- Carries a small wheel that irons a fresh seam on carrier tape with about 7 N.
- Datum: axis of a rod that lies across the track, in the plane of the wall beside the tape. Left and right are as seen from outside the wall.
- Rod: 7.96 across, with a flat 3 from its axis, facing left. It ends at the wall's plane, slides 2 either way and turns by 5.8° to lift the wheel.
- Wheel: ball bearing 3 × 10 × 4, inner ring 5.2 across. Its axis is 11 right of the rod and 19.7 below; its near face is 1 inside the wall.
- Spring: 5 across, 10 N at a length of 15. It stands 8 left of the rod and 4 outside the wall, on a seat 20 below the rod.
- The rail's top, outside the wall, is 24 below the rod. At the wheel it is cut away as far as 7.7 outside the wall. An anvil lies there, 24.7 below the rod, and the wheel runs and slides on it.
- A bracket stands 11 outside the wall.
- 120 needed a year.

The rod is the pivot, with spring and wheel on opposite sides. The spring's 10 N at 8 mm gives 10 × 8 / 11 = 7.3 N at the wheel.

It is milled from 6061-T6 bar and anodised. The thickness is 8 mm: with the rod 2 mm out it still clears the bracket by 1 mm. The rod's bore is reamed, and an M4 thread from the tail's end takes a set screw onto the flat, so lever and rod turn together.

The tail's underside is 7 mm below the rod. A pocket 6 mm across and 2 mm deep keeps the spring in place and gives it its 15 mm.

A leg 10 mm wide goes down to the wheel and ends 0.8 mm above the rail. There, a boss 5 mm across and 1 mm high touches only the bearing's inner ring, so the outer ring runs free. The M3 thread through leg and boss is 9 mm long.

The model, in OpenSCAD:

```openscad
// Press lever. A spring under its tail presses the wheel on the tape's edge. Origin on the rod's axis, in the wall's plane; x to the right, y up, z out from the wall, away from the tape.

$fn = 96;
eps = 0.01;

BEARING_623 = [3, 10, 4, 5.2];  // bore, outside, width, inner ring
GROOVE = 0.7;
SLIDE_ROD_D = 8;
PRESS_ROD_H = 24;
PRESS_LEVER_T = 8;
PRESS_TAIL = -12.5;
PRESS_LEVER_Z = [-7, 8];
PRESS_LEG = [10, 3.5];
PRESS_WHEEL = [11, BEARING_623[1] / 2 - GROOVE - PRESS_ROD_H];  // from the rod
LEVER_SPRING_X = -8;
LEVER_SEAT = [6, 2];

x = PRESS_WHEEL[0];
y = PRESS_WHEEL[1];
low = PRESS_LEVER_Z[0];
high = PRESS_LEVER_Z[1];
heel = x - PRESS_LEG[0] / 2;
toe = x + PRESS_LEG[0] / 2;
sole = y - PRESS_LEG[1];

function unit(v) = v / norm(v);

// The arc that rounds a square corner p between its neighbours a and b.
function corner(a, p, b, r) =
    let (u = unit(a - p), v = unit(b - p), steps = $fn / 4)
    [for (i = [0 : steps])
        let (t = 90 * i / steps)
        p + r * (u * (1 - sin(t)) + v * (1 - cos(t)))];

// A polygon whose square corners are rounded by the radii, taken in the points' order.
module outline(points, radii) {
    n = len(points);
    polygon([for (i = [0 : n - 1])
        each corner(points[(i + n - 1) % n], points[i], points[(i + 1) % n], radii[i])]);
}

difference() {
    union() {
        linear_extrude(PRESS_LEVER_T)
            outline([[PRESS_TAIL, high], [PRESS_TAIL, low], [heel, low],
                     [heel, sole], [toe, sole], [toe, high]],
                    [6, 1, 2.5, 2, 2, 2]);
        translate([x, y, -1])
            cylinder(d = 5, h = 2);
    }

    // wheel screw
    translate([x, y, -1 - eps])
        cylinder(d = 3, h = PRESS_LEVER_T + 1 + 2 * eps);

    // rod
    translate([0, 0, -eps])
        cylinder(d = SLIDE_ROD_D, h = PRESS_LEVER_T + 2 * eps);

    // spring seat
    translate([LEVER_SPRING_X, low - eps, PRESS_LEVER_T / 2])
        rotate([-90, 0, 0])
            cylinder(d = LEVER_SEAT[0], h = LEVER_SEAT[1] + eps);

    // side hole, from the rod out through the tail
    translate([0, 0, PRESS_LEVER_T / 2])
        rotate([0, -90, 0])
            cylinder(d = 4, h = -PRESS_TAIL + eps);
}
```
